- Upright of a small bench stand, on which two arms slide, turn and are locked.
- Datum: the foot's top face.
- The foot has a hole 6.03 wide and 7 deep, with a 3 mm floor and a 3.4 mm screw hole through it, countersunk from below for an M3 x 10 screw that reaches 7.1 into the post.
- The arms' collars are 10 tall with 6.03 bores. The upper one must reach 372, measured to its middle.
- The arms bend the post with 0.35 N m. Before the stand tips, a hand at the top can add 0.6 N toward the arms, 2.4 N straight toward the back, or at most 3.4 N toward the rear corner away from the arms.
- It stands beside coils, so it must not be magnetic.
- Wiped with water and gel.
- The shop's lathe does not take long work.
- 10 a year.

Collars have to slide along nearly the whole length, so the surface should come ready made: 6 mm drawn rod in 304 stainless, which fits the 6.03 bores as bought, doesn't rust and is at most faintly magnetic.

The length is 385: 7 in the foot and 378 above it, 1 mm more than the upper collar needs. At that length it can't go in the lathe, so it is cut off and chamfered as rod, then drilled and tapped in a jig.

The lower end has an M3 thread 9 deep in a hole drilled to 12, for a screw through the foot's floor. The foot's face is the worst section, as the thread still weakens it there: even if the hardest push lay in line with the arms' load, 0.35 + 3.4 x 0.378 = 1.64 N m gives 82 MPa, two fifths of the 205 MPa at which 304 yields.

The part in build123d (millimetres):

```python
"""Post. The origin is at its lower end, 7 below the foot's top face."""

from build123d import *

SCREW_D = 3
PITCH = {2.5: 0.45, 3: 0.5, 4: 0.7, 5: 0.8}
EDGE = 0.3
DRILL_POINT = 0.3               # height of a 118 degree point, in diameters
POST_D = 6
POST_L = 385
POST_THREAD = 9
POST_DRILLED = 12
UP = (Align.CENTER, Align.CENTER, Align.MIN)


def tapped_hole(thread_d, thread, drilled):
    """A blind hole that goes up from z = 0, with the drill's point."""
    drill_d = thread_d - PITCH[thread_d]
    with BuildPart() as hole:
        with BuildSketch(Plane.XZ):
            Polygon((0, 0), (thread_d / 2 + EDGE, 0), (thread_d / 2, EDGE), (thread_d / 2, thread), (drill_d / 2, thread),
                    (drill_d / 2, drilled), (0, drilled + DRILL_POINT * drill_d), align=None)
        revolve(axis=Axis.Z)
    return hole.part


hole = tapped_hole(SCREW_D, POST_THREAD, POST_DRILLED)
with BuildPart() as post:
    Cylinder(POST_D / 2, POST_L, align=UP)
    chamfer(post.edges().filter_by(GeomType.CIRCLE), EDGE)
    add(hole, mode=Mode.SUBTRACT)

result = post.part
```
